Needed: the piece between a pump plunger's foot and the flat inside of a cam follower. 300,000 a year.

Measure from the spring retainer's bearing face, positive toward the follower.
- Plunger foot: 6.02 mm diameter, from 0.2 to 5. The piece stays on it for good.
- Retainer: pushes on the piece at 0, around a 4.2 mm hole with a 6.1 mm keyhole 1.7 mm off centre. Its recess is 9.9 mm in diameter and 6 mm deep. The piece keeps the retainer central, so that the foot can't escape.
- Follower: flat face at 7.
- Loads: 700 N from the plunger and up to 188 N from the retainer, both into the follower, for 10⁹ strokes. Off the engine, 73 N tries to pull the piece off the foot.
- It runs in engine oil up to 120 °C.

A small cup does all of this. Its 6 mm bore is 5 mm deep and presses on the foot with 0.02 mm of interference; the plunger's end lands on the floor, so the 700 N doesn't rely on the press.

The outside is 9.6 mm, which leaves 0.15 mm a side in the recess and keeps the retainer centred. The rim carries the spring: inside its chamfers, and less the keyhole, about 22 mm² bears, so 188 N makes 9 MPa. The 2 mm floor brings the end face to 7 mm, clear of the retainer. That face has 58 mm² and sees 15 MPa.

The follower rubs and knocks on it, so the surface must be hard and the core tough. 16MnCr5 is cold-headed to the cup shape, case-hardened 0.4 mm deep to 60 HRC and ground. The 1.8 mm wall keeps about 1 mm of softer core. A black finish follows.

The part in FreeCAD (millimetres):

```python
"""Foot cap."""

import FreeCAD as App
import Part
from FreeCAD import Vector

EDGE = 0.3
FOOT_D = 6
FOOT_L = 5
FOOT_CAP_D = 9.6
FOOT_CAP_L = 7

foot = Part.makeCylinder(FOOT_D / 2, FOOT_L)

# the retainer bears on its rim
cap = Part.makeCylinder(FOOT_CAP_D / 2, FOOT_CAP_L)
top_edges = [e for e in cap.Edges if e.CenterOfMass.z > FOOT_CAP_L - 0.01]
cap = cap.makeChamfer(0.5, top_edges)
cap = cap.cut(foot)
bottom_edges = [e for e in cap.Edges if e.CenterOfMass.z < 0.01]
result = cap.makeChamfer(EDGE, bottom_edges)

Part.show(result)
```
